A two-pin brake receptacle has to be mounted over an opening in the motor's connector box. We need the plate that carries it and closes the opening: 20,000 a year, exposed to coolant splash.

Positions are from the middle of the four M3 threads in the box, which form a rectangle 38 mm across by 17 mm along. The opening is 37 × 19.3 mm, less its corners, where metal is left to a radius of 3.4 mm round the centre of each thread. The box is about 46 mm wide here and ends 12.5 mm behind the datum; a neighbouring lid begins 12.8 mm in front. A soft gasket lies within 21 mm left and right, and bare ledges outside it earth the plate.

The receptacle's shank is 12 mm in diameter with a flat 5.4 mm from its centre, and stands 8.5 mm to the right. A nut 15 mm across flats tightens it from below, and an O-ring under its collar seals on top of the plate. It must not turn when a cable is plugged in.

A flat lid with five holes is a stamping. Pierced and blanked in one die, it needs no machining.

I use DC01 steel, 1.52 mm thick. It has to press a gasket evenly between screws 38 mm apart, and steel bends a third as much as aluminium of the same thickness. It is painted against the coolant, but bare where it seats on the ledges.

At 46 × 25 mm the plate fills the space behind the neighbouring lid, with 0.3 mm between them, and ends flush with the box. It reaches 23 mm to each side, so 1.2 mm or more rests on each bare ledge.

The receptacle's hole is D-shaped, 0.1 mm larger than the shank all round. Its flat takes the twist of plugging in, so the nut only has to clamp. The four screw holes are 3.4 mm.

The model, in CadQuery:

```python
"""Brake connector plate."""

import cadquery as cq

CLEARANCE = {3: 3.4, 4: 4.5, 6: 6.6}
PLATE_W = 46
PLATE_L = 25
PLATE_T = 1.52
PLATE_SCREWS = (38, 17)
BRAKE_PORT_X, BRAKE_PORT_D = 8.5, 12
BRAKE_PORT_FLAT = 5.4  # keeps the receptacle from turning in its plate


def flatted_shank(height, play=0):
    """The brake receptacle's shank."""
    flat = (
        cq.Workplane("XY")
        .workplane(offset=-1)
        .center(0, BRAKE_PORT_FLAT + play)
        .rect(2 * BRAKE_PORT_D, 4, centered=(True, False))
        .extrude(height + 2)
    )
    return cq.Workplane("XY").circle(BRAKE_PORT_D / 2 + play).extrude(height).cut(flat)


result = (
    cq.Workplane("XY")
    .box(PLATE_W, PLATE_L, PLATE_T, centered=(True, True, False))
    .edges("|Z")
    .fillet(2)
    .cut(
        cq.Workplane("XY")
        .rarray(*PLATE_SCREWS, 2, 2)
        .circle(CLEARANCE[3] / 2)
        .extrude(PLATE_T)
    )
    .cut(flatted_shank(PLATE_T, 0.1).translate((BRAKE_PORT_X, 0, 0)))
)
```
